Design the removable cover of a 230 V supply box that hangs under a shelf in a robot. From the box's centre (x left, y rear, z up), its chassis closes the side at x = 43 and the ends at y = ±93. Its lips lie at z = ±56.5, with 2.7 mm holes at x = 35, y = −60 and 40. The shelf's underside is at z = 58; 3.5 mm tapping screws come down through it at those two places and at x = −30, y = −60 and 40. Leads rise at (−28, −25) through a gland whose nut, 17.3 mm over its corners, sits under the shelf. The supply gives off about 16 W. An M4 earth stud is needed on the side at x = −43, near y = 76, z = −30. Stay inside x = −60 and z = −60. Five a year.

The chassis leaves three sides open: top, bottom and one flank. One sheet with two bends closes them, and slides on from the side. I choose 1.5 mm DC01 steel, laser-cut, bent and painted. It is stiff, doesn't burn, and can be earthed; the paint is kept off the stud's seat.

The U is 86 × 186 × 116 mm outside, and its flanges lie on the chassis lips. At x = 35 the holes are 3.8 mm, so the screws pass through and bite in the lips. At x = −30 they are 2.7 mm, so the shelf's screws bite in the cover itself.

Heat leaves through the flank: 11 upright slots of 70 × 4 mm, about 30 cm² in all, too narrow for a finger. The lead hole is 20 mm, which clears the gland's nut by 1.3 mm all round.

The model, in FreeCAD:

```python
"""Supply cover."""

import FreeCAD as App
import Part
from FreeCAD import Vector

BOX_W = 86
BOX_D = 186
BOX_H = 116
BOX_T = 1.5
BOX_SCREWS = [(x, y) for x in (35, -30) for y in (-60, 40)]
BOX_WIRE = (-28, -25)
COVER_EARTH_AT = (76, -30)
VENT = (70, 4)
VENT_PITCH = 12
VENTS = 11
DOWN = Vector(0, 0, -1)
CLEAR = {2: 2.4, 2.5: 2.9, 3: 3.4, 4: 4.5, 5: 5.5}


def block(inset, r):
    """A block, inset at the back, top and bottom, with its two long back edges rounded."""
    box = Part.makeBox(BOX_W, BOX_D, BOX_H - 2 * inset,
                       Vector(-BOX_W / 2 + inset, -BOX_D / 2, -BOX_H / 2 + inset))
    edges = [e for e in box.Edges if e.BoundBox.YLength > 1 and e.CenterOfMass.x < 0]
    return box.makeFillet(r, edges)


def slot(x, y, length, width):
    """An upright slot's face, centred on (x, y, 0) and square to x."""
    r = width / 2
    h = length / 2 - r
    a, b = Vector(x, y - r, -h), Vector(x, y - r, h)
    c, d = Vector(x, y + r, h), Vector(x, y + r, -h)
    return Part.Face(Part.Wire([
        Part.LineSegment(a, b).toShape(),
        Part.Arc(b, Vector(x, y, h + r), c).toShape(),
        Part.LineSegment(c, d).toShape(),
        Part.Arc(d, Vector(x, y, -h - r), a).toShape(),
    ]))


def drill(shape, d, places, depth=60, way=DOWN):
    return shape.cut([Part.makeCylinder(d / 2, depth, Vector(*p), way) for p in places])


COVER_STUD = (-BOX_W / 2, *COVER_EARTH_AT)
LIP_SCREWS = [p for p in BOX_SCREWS if p[0] > 0]

t = BOX_T
cover = block(0, 2 * t).cut(block(t, t))

# vents
vents = [slot(-BOX_W / 2, (k - (VENTS - 1) / 2) * VENT_PITCH, *VENT).extrude(Vector(t, 0, 0))
         for k in range(VENTS)]
cover = cover.cut(vents)

cover = drill(cover, 3.8, [(*p, BOX_H / 2) for p in LIP_SCREWS], BOX_H)
cover = drill(cover, 2.7, [(*p, BOX_H / 2) for p in BOX_SCREWS], t)
cover = drill(cover, 20, [(*BOX_WIRE, BOX_H / 2)], t)
cover = drill(cover, CLEAR[4], [COVER_STUD], t, Vector(1, 0, 0))

result = cover
Part.show(result)
```
